Four of these carry an autoclave's pressure vessel above the cabinet's base, spaced at 90° round it. Heights are from the base's top, radii from the vessel's axis.
- Vessel: a stainless cylinder, radius 203 mm, with its lower edge at 236 mm. The part is welded to it. Insulation starts at 291 mm.
- Base: 3 mm sheet with a 9 mm hole for each leg at radius 178 mm, reachable from below.
- Behind the rear leg, a compressor's foot plate begins at radius 238 mm.
- Load: vessel 40 kg, lid 37 kg, goods 12 kg and a chamber full of water to the lid, dished bottom included, 65 kg. On an uneven floor two legs may carry it all, 755 N each with the lid shut. The raised lid's weight lies about 265 mm behind the axis. If the front and rear legs then carry it all, bearing at radius 196 mm, the rear one takes 755 + 37 × 9.81 × 265 / (2 × 196) = 1,000 N.
- From 20 to 134 °C the vessel's radius grows by 203 × 0.000016 × 114 = 0.37 mm. The base stays cool.
- 1,200 a year.

A strip of 5 mm 304, 50 mm wide, is laser-cut and bent once into an L. It welds readily to the stainless vessel.

The upright laps the cylinder by 45 mm, so long welds can run down both edges. It ends 10 mm below the insulation. Against the round wall the flat strip stands off by 1.5 mm at its edges, which a weld fills.

The foot turns inward, under the vessel. Turned outward, its 46 mm would reach radius 249 mm and hit the compressor's plate. The 9 mm hole takes an M8 screw and lies 25 mm in from the upright, which leaves room for a nut.

Weight comes down the upright and meets the base where the bend ends, 9.5 mm further in: 1,000 × 9.5 / (50 × 5² / 6) = 46 MPa in the rear leg with the lid raised.

When the vessel heats up, the upright bends with it: 3 × 193,000 × 0.37 × 5 / 236² = 19 MPa. That stress grows with thickness, so a much stiffer leg would load its welds more.

The model, in OpenSCAD:

```openscad
// Leg.

$fn = 96;

SKIRT = 65;
PANEL_T = 1.2;
BASE_T = 3;
BASE_Z = SKIRT + PANEL_T;
FLOOR = BASE_Z + BASE_T;
BORE_R = 200;
WALL = 3;
SHELL_R = BORE_R + WALL;
SHELL_Z = 305;
LEG_BOLT_R = 178;

LEG_T = 5;
LEG_W = 50;
BEND_R = 7;  // inside of the bend
FOOT_X = LEG_BOLT_R - 16;
BACK_X = SHELL_R + 5;
LEG_H = SHELL_Z + 45 - FLOOR;
eps = 0.01;

// Points of an arc about c, from angle a to angle b.
function arc(c, r, a, b, n = $fn / 4) =
    [for (i = [0 : n]) let (w = a + (b - a) * i / n) c + r * [cos(w), sin(w)]];

// The section of a bent sheet: a foot along x and an upright at its outer end.
module folded(x0, x1, h, t, r) {
    c = [x1 - r - t, r + t];
    polygon(concat(
        [[x0, 0]],
        arc(c, r + t, -90, 0),
        [[x1, h], [x1 - t, h]],
        arc(c, r, 0, -90),
        [[x0, t]]
    ));
}

difference() {
    rotate([90, 0, 0])
        linear_extrude(LEG_W, center = true)
            folded(FOOT_X, BACK_X, LEG_H, LEG_T, BEND_R);
    translate([LEG_BOLT_R, 0, -eps])
        cylinder(d = 9, h = LEG_T + 2 * eps);
}
```
